At the wrist of a subsea arm, a fixed steel housing of 112 mm diameter meets a turning hub of 122 mm. A cover is wanted over the housing's front seam that also brings its diameter out to the hub's, so nothing catches on the step. Along the axis from the hub's rear face, the seam lies 14 mm back, and two hose fittings stand on the housing 36 mm back, at −22.5° and +22.5°, each 17 mm across. Inside the housing, eight M8 bolts run lengthwise on a 98 mm circle, at 0° and every 45°. On the same circle, at 67.5°, 157.5°, 202.5° and 292.5°, four 6 mm dowel holes run in from the front and end 16 mm behind the hub's rear face. The hub turns 270° and must not touch the cover. It carries no working load, only knocks, in sea water. One per arm, 12 a year.

A plain ring does this, turned from 6061-T6 tube and anodised. Its bore is 112.2 mm, to slide over the housing, and its outside is 122 mm, flush with the hub. The 4.9 mm wall is stout enough for knocks.

It is 25 mm long. The front edge stops 1 mm short of the turning hub; the rear edge lies 26 mm back, which covers the seam and stays just clear of the hose fittings.

Screws must miss the housing's lengthwise bolts, which leave under 3 mm of metal outside them. I put M4 countersunk screws midway between the bolts, at 67.5° and every 45° after that. Two of the eight midway places are in line with the hose fittings, so I use the other six. The holes are 6 mm from the rear edge, well behind the seam. Four of them line up with the housing's dowel holes, but these end 2 mm short of an M4 thread, so every screw has solid housing.

The heads are sunk because in plain holes even low M5 button heads would stand 2.75 mm proud of the 122 mm, and catch what the step no longer does. An M5 countersink, at least 11.2 mm wide, would break into the rear edge's 1 mm bevel. The M4 holes are 4.5 mm, countersunk at 90° to 9.4 mm, which takes the heads just below the round surface; 2.4 mm of wall is left under each countersink. I ask the housing's designer to tap the six places M4, 9 mm deep, for screws 12 mm long, which reach 7 mm into the housing.

The model, in FreeCAD:

```python
"""Wrist sleeve.

z = 0 is the sleeve's rear edge, 26 mm behind the hub's rear face; z runs toward the hub.
SLEEVE_FROM, SLEEVE_SCREW_Z and HUB_FROM count from the housing's mounting face, 71 mm behind the hub's rear face.
"""

import math
import FreeCAD as App
import Part
from FreeCAD import Vector

Z = Vector(0, 0, 1)

CLEARANCE = {4: 4.5}
COUNTERSINK = {4: 9.4}  # ISO 10642 heads lie just below the round face

WRIST_VANE_OUTSIDE = 112  # its neck is kept at 112 for the bolt circle
SLEEVE_D, SLEEVE_FROM, SLEEVE_SCREW_Z, SLEEVE_SCREWS = 122, 45, 51, [67.5 + 45 * k for k in range(6)]
HUB_FROM = 71


def ring(bore, outside, length, lead):
    """A turned ring on z = 0, with all four edges chamfered."""
    inner, outer = bore / 2, outside / 2
    points = [
        Vector(inner + lead, 0, 0),
        Vector(outer - lead, 0, 0),
        Vector(outer, 0, lead),
        Vector(outer, 0, length - lead),
        Vector(outer - lead, 0, length),
        Vector(inner + lead, 0, length),
        Vector(inner, 0, length - lead),
        Vector(inner, 0, lead),
    ]
    profile = Part.Face(Part.makePolygon(points + points[:1]))
    return profile.revolve(Vector(0, 0, 0), Z, 360)


def around(radius, z, angles):
    """Places on a round face: a point and the direction outward."""
    places = []
    for a in angles:
        out = Vector(math.cos(math.radians(a)), math.sin(math.radians(a)), 0)
        places.append((out * radius + Z * z, out))
    return places


def countersunk(body, places, d, through):
    """A clearance hole with a 90 degree countersink, whose cone runs on 1 mm above the face."""
    sunk = (COUNTERSINK[d] - CLEARANCE[d]) / 2
    for point, out in places:
        hole = Part.makeCylinder(CLEARANCE[d] / 2, through - sunk, point - out * through, out)
        sink = Part.makeCone(CLEARANCE[d] / 2, COUNTERSINK[d] / 2 + 1, sunk + 1, point - out * sunk, out)
        body = body.cut(hole.fuse(sink))
    return body


sleeve = ring(WRIST_VANE_OUTSIDE + 0.2, SLEEVE_D, HUB_FROM - 1 - SLEEVE_FROM, 1)
result = countersunk(sleeve, around(SLEEVE_D / 2, SLEEVE_SCREW_Z - SLEEVE_FROM, SLEEVE_SCREWS), 4, 8)

Part.show(result)
```
